Housing for a short cross shaft in a robot's wrist.

- Datum: the point on the shaft's axis where two mitre gears' axes meet; distances run outward.
- Fork: bore 100 mm from 66 to 126, then a flat face 134 mm across. The iron may be tapped.
- Shaft: 20 mm, on ball bearings 20 x 47 x 14 at 70 to 84 and 120 to 134. Between them it is 28 mm, for a lip seal 28 x 40 x 7.
- Inside 70 lies a greased gear room; outside 134 a belt runs dry, from 148.5 on.
- The inner bearing sets the gear's place. A pack of shims between them, from 69 to 70, is picked to bring it within 0.05 mm.
- Gear force up to 1,400 N at 21.5 mm; 3,000 rpm.
- Shaft, gear and housing go in as one unit.
- 400 a year, two per robot.

Bearings, seal and spigot must share one axis, so this is a turned piece, from C45 bar.

The spigot is 99.96 mm across and runs from 70 to 126 mm. A flange of 130 mm, 8 mm thick, rests on the fork's face and takes four M6 screws, whose heads end at 140 mm, under the belt.

The inner bearing sits against a shoulder at 84 mm, which places the gear; the shims make up for the bearing's width, which alone may be 0.12 mm under size. Behind the outer bearing 0.2 mm stays free, so that only one bearing locates the shaft. General tolerances, ±0.3 mm on each length, could use that up. The 35.8 mm between the two steps here is therefore held to ±0.05 mm; the model, which is built to nominal sizes, carries this as a note. The shaft's designer is asked to hold the 36 mm between the shaft's shoulders to ±0.05 mm too, which leaves 0.1 to 0.3 mm. To outlast general tolerances the gap would have to be over 0.6 mm, and the shaft could slip that far toward the other gear before the step stops it. The gear's force presses the inner bearing with 1,400 × 105.5 / 50 = 2,950 N.

Grease could leave by two ways. Along the shaft, the lip seal stops it, pressed in against a rib at 98 mm. Round the outside, an O-ring does, in a groove from 108 to 112 mm.

The model, in build123d:

```python
"""Cross cartridge."""

import math
from typing import NamedTuple
from build123d import *

SLIP = 0.04
CLEAR = {3: 3.4, 4: 4.5, 5: 5.5, 6: 6.6, 8: 9, 10: 11, 12: 13.5, 16: 17.5, 20: 22, 24: 25}
SCREW_HEAD = {3: (5.5, 2.5), 4: (7, 3), 5: (8.5, 4), 6: (10, 5), 8: (13, 6), 10: (16, 8), 12: (18, 10), 16: (24, 14), 20: (30, 17), 24: (36, 19)}  # ISO 4762: across, key
POINT = 0.3  # length of a drill's point, in diameters


def polar(radius, angle):
    return radius * math.cos(math.radians(angle)), radius * math.sin(math.radians(angle))


def circle_of(count, diameter, first=0):
    return [polar(diameter / 2, first + 360 * k / count) for k in range(count)]


def rounded(points):
    """Arcs (start, middle, end, radius) for an anticlockwise polygon of corners (x, y) or (x, y, radius); a sharp corner has radius 0, a hollow one a negative radius."""
    arcs = []
    for before, corner, after in zip(points[-1:] + points, points, points[1:] + points[:1]):
        at, r = Vector(corner[:2]), corner[2] if len(corner) > 2 else 0
        back, on = (Vector(before[:2]) - at).normalized(), (Vector(after[:2]) - at).normalized()
        half = math.radians(back.get_angle(on)) / 2
        spots = [at + back * r / math.tan(half), at + (back + on).normalized() * (r / math.sin(half) - r), at + on * r / math.tan(half)] if r else [at] * 3
        arcs.append((*[(p.X, p.Y) for p in spots], r if on.cross(back).Z > 0 else -r))
    return arcs


def edges_of(arcs):
    """Such arcs and the straights between them, in their order."""
    edges = []
    for (start, middle, end, r), following in zip(arcs, arcs[1:] + arcs[:1]):
        if r:
            edges.append(Edge.make_three_point_arc(start, middle, end))
        if math.dist(end, following[0]) > 1e-4:
            edges.append(Edge.make_line(end, following[0]))
    return edges


def sketch(arcs, plane=Plane.XY):
    return plane.location * Face(Wire(edges_of(arcs)))


def broken(outline, size=0.5):
    """A half-section (r, z), anticlockwise, with its outer corners chamfered."""
    points = []
    for before, corner, after in zip(outline[-1:] + outline, outline, outline[1:] + outline[:1]):
        back, on = (Vector(before) - Vector(corner)).normalized(), (Vector(after) - Vector(corner)).normalized()
        outer = corner[0] > 0 and on.cross(back).Z > 0.99
        points += [(corner[0] + way.X * size, corner[1] + way.Y * size) for way in (back, on)] if outer else [corner]
    return points


def tube(bore, outside, start, end):
    return [(bore / 2, start), (outside / 2, start), (outside / 2, end), (bore / 2, end)]


def turned(outline, plane=Plane.XY):
    """A half-section (r, z) revolved about the plane's normal."""
    with BuildPart() as piece:
        revolve(sketch(rounded(outline), Plane.XZ), Axis.Z)
    return plane.location * piece.part


class Holes(NamedTuple):
    """Like holes that start on a plane and run against its normal."""
    plane: Plane
    spots: list
    d: float
    depth: float  # of the full diameter, or of the thread
    pitch: float = 0
    sink: tuple = ()  # counterbore or spot face: diameter, depth
    reamed: bool = False

    @property
    def core(self):
        return round(self.d - self.pitch + 0.01, 1) if self.pitch else self.d - self.reamed * (0.2 if self.d < 12 else 0.5)

    @property
    def drilled(self):
        return self.depth + 3 * self.pitch

    def places(self, lift=0):
        return [self.plane.location * Pos(u, v, lift) for u, v in self.spots]

    def cutters(self):
        outline = [(0, 1), (0, -self.drilled - POINT * self.core), (self.core / 2, -self.drilled)]
        outline += [(self.core / 2, -self.depth), (self.d / 2, -self.depth)] if self.pitch else [(self.d / 2, -self.depth)] if self.reamed else []
        outline += [(self.d / 2, -self.sink[1]), (self.sink[0] / 2, -self.sink[1]), (self.sink[0] / 2, 1)] if self.sink else [(self.d / 2, 1)]
        cutter = turned(outline)
        return [place * cutter for place in self.places()]

    def threads(self):
        top = -self.sink[1] if self.sink else 0
        return [{"male": False, "d": self.d, "pitch": self.pitch, "from": list(a.position), "to": list(b.position)} for a, b in zip(self.places(top), self.places(-self.depth))]


def cleared(plane, spots, size, depth, sink=0):
    """Clearance holes through a wall, counterbored if sink is given."""
    return Holes(plane, spots, CLEAR[size], depth + 1, sink=(SCREW_HEAD[size][0] + (2 if size < 16 else 4), sink) if sink else ())


def drilling(*groups):
    return [cutter for holes in groups for cutter in holes.cutters()]


RING_GROOVE = (4, 2.4)
BEARING_6204 = (20, 47, 14)
SEAL_28 = (28, 40, 7)
SHIM_T = 1
MITRE_BACK = 69
PULLEY_START = 134
CHEEK_FLOOR = 126
CARTRIDGE_D = 100
CARTRIDGE_SPOTS = circle_of(4, 116, 45)
INNER_BEARING, OUTER_BEARING = MITRE_BACK + SHIM_T, PULLEY_START - BEARING_6204[2]
INNER_SHOULDER, CROSS_SEAL = INNER_BEARING + BEARING_6204[2], 98  # between the bearings, a lip seal keeps the grease from the belt
# The 35.8 from the inner bearing's shoulder to the step behind the outer bearing is held to ±0.05, so that the outer one stays free
CARTRIDGE_BORE = [(23.5, PULLEY_START), (23.5, OUTER_BEARING - 0.2), (20.5, OUTER_BEARING - 0.2), (20.5, CROSS_SEAL + 4), (17, CROSS_SEAL + 4), (17, CROSS_SEAL), (SEAL_28[1] / 2, CROSS_SEAL),
                  (SEAL_28[1] / 2, INNER_SHOULDER + 2), (SEAL_28[1] / 2 + 0.7, INNER_SHOULDER), (23.5, INNER_SHOULDER), (23.5, INNER_BEARING)]
CROSS_CARTRIDGE = broken([((CARTRIDGE_D - SLIP) / 2, INNER_BEARING), ((CARTRIDGE_D - SLIP) / 2, CHEEK_FLOOR), (65, CHEEK_FLOOR), (65, PULLEY_START), *CARTRIDGE_BORE])
CARTRIDGE_HOLES = cleared(Plane.XY.offset(PULLEY_START), CARTRIDGE_SPOTS, 6, PULLEY_START - CHEEK_FLOOR)
SPIGOT_RING = (CARTRIDGE_D, 108)


def drilled_round(outline, *holes):
    with BuildPart() as piece:
        add(turned(outline))
        add(drilling(*holes), mode=Mode.SUBTRACT)
    return piece.part


def groove_floor(bore):
    return bore - 2 * RING_GROOVE[1]


def sealed_round(outline, ring, *holes):
    bore, start = ring
    with BuildPart() as piece:
        add(drilled_round(outline, *holes))
        add(turned(tube(groove_floor(bore), bore + 2, start, start + RING_GROOVE[0])), mode=Mode.SUBTRACT)
    return piece.part


result = sealed_round(CROSS_CARTRIDGE, SPIGOT_RING, CARTRIDGE_HOLES)
```
